Medium and samples are loaded into a 5 litre culture vessel through a neck on its lid, closed by a screw cap. Design the neck.

- Lid: 14 mm thick, tapped M20 × 1.5 right through. A 20 × 2 mm O-ring lies in a recess in its top face, 25.2 mm across and 1.6 mm deep.
- Cap: M20 × 1.5 for 10.5 mm from its lower face, then an 18.5 mm bore up to a ceiling at 13.5 mm. A 20 × 3 mm O-ring seals under that lower face and must be squeezed by a fifth, however hard the cap is turned.
- The cap comes off by hand; the neck must stay in the lid.
- Other fittings leave a circle of 43 mm diameter free.
- 0.5 bar inside lifts the cap with 0.05 × π/4 × 26² = 27 N.
- Culture contact, and steam at 121 °C.
- Yearly need: 150.

Cap and lid both have M20 × 1.5 threads, so friction alone decides which one turns. I give the neck six flats, 30 mm across on a 32 mm collar 9 mm high. It is tightened with a socket, while the cap is only hand-tight. The head of a 30 mm open-ended spanner is about 60 mm wide and has no room in the 43 mm circle, so with a spanner the fittings round the neck would have to come off whenever the O-ring under the collar is changed. An ordinary deep 30 mm hand socket is about 41 mm wide, which leaves 1 mm all round. It takes in the 24.9 mm that the neck stands above the lid, and its handle turns above the fittings. It must be a six-point socket, because the 32 mm collar rounds off the hexagon's corners. Two flats would not do, as the round between them is too wide for a 30 mm socket.

The collar's underside closes the lid's O-ring recess, and its top is the seat for the cap's ring. From that seat the neck rises 15.9 mm to its rim. This is the cap's 13.5 mm depth plus 2.4 mm, which is 80% of the 3 mm cord. The cap's ceiling lands on the rim there, so more force cannot crush the ring.

Above the upper thread the neck narrows to 17.8 mm to enter the cap's 18.5 mm bore, and a short cone leads the cap on.

The 14 mm bore leaves 1.9 mm of wall at the lower thread's relief, the thinnest place. The neck is turned from 316L, for culture and steam, and the flats are milled.

CAD program (OpenSCAD, mm):

```openscad
// Filling neck.

$fn = 96;

SQUEEZE = 0.8;  // fitted height of an O-ring over its cord
CAP_RING = [20, 3];
NECK_THREAD = [20, 1.5];
NECK_D = 32;
NECK_BASE = 9;
NECK_H = 19;
NECK_IN = 12;
NECK_BORE = 14;
NECK_FLATS = 30;
NECK_NOSE = 17.8;
CAP_DEEP = 13.5;
eps = 0.01;

// Revolves a profile of [diameter, z] corners about z; a third number chamfers that corner.
module turned(corners) {
    n = len(corners);
    spots = [for (c = corners) [c[0] / 2, c[1]]];
    rotate_extrude()
        polygon([
            for (k = [0 : n - 1])
                let (spot = spots[k], chamfer = corners[k][2])
                if (len(corners[k]) > 2)
                    for (next = [spots[(k + n - 1) % n], spots[(k + 1) % n]])
                        spot + (next - spot) / norm(next - spot) * chamfer
                else
                    spot
        ]);
}

// Corners of a male thread that points down, from its tip through the relief to its shoulder.
function stub(d, pitch, shoulder, tip) =
    let (root = d - 1.5 * pitch, end = shoulder - 2 * pitch)
    [[d, tip, 0.7 * pitch], [d, end], [root, end], [root, shoulder]];

// Six flats for a socket, two of them facing y.
module flats(across, z, height) {
    for (angle = [0 : 60 : 300])
        rotate([0, 0, angle])
            translate([0, across / 2 + 2, z + height / 2])
                cube([2 * across, 4, height + 2 * eps], center = true);
}

rim = NECK_BASE + CAP_RING[1] * SQUEEZE + CAP_DEEP;  // stops the cap when its O-ring is squeezed by a fifth

difference() {
    turned(concat(
        [[NECK_BORE, -NECK_IN]],
        stub(NECK_THREAD[0], NECK_THREAD[1], 0, -NECK_IN),
        [
            [NECK_D, 0, 0.5],
            [NECK_D, NECK_BASE, 0.5],
            [NECK_THREAD[0], NECK_BASE],
            [NECK_THREAD[0], NECK_H - 1],
            [NECK_NOSE, NECK_H],
            [NECK_NOSE, rim],
            [NECK_BORE, rim]
        ]
    ));
    flats(NECK_FLATS, 0, NECK_BASE);
}
```
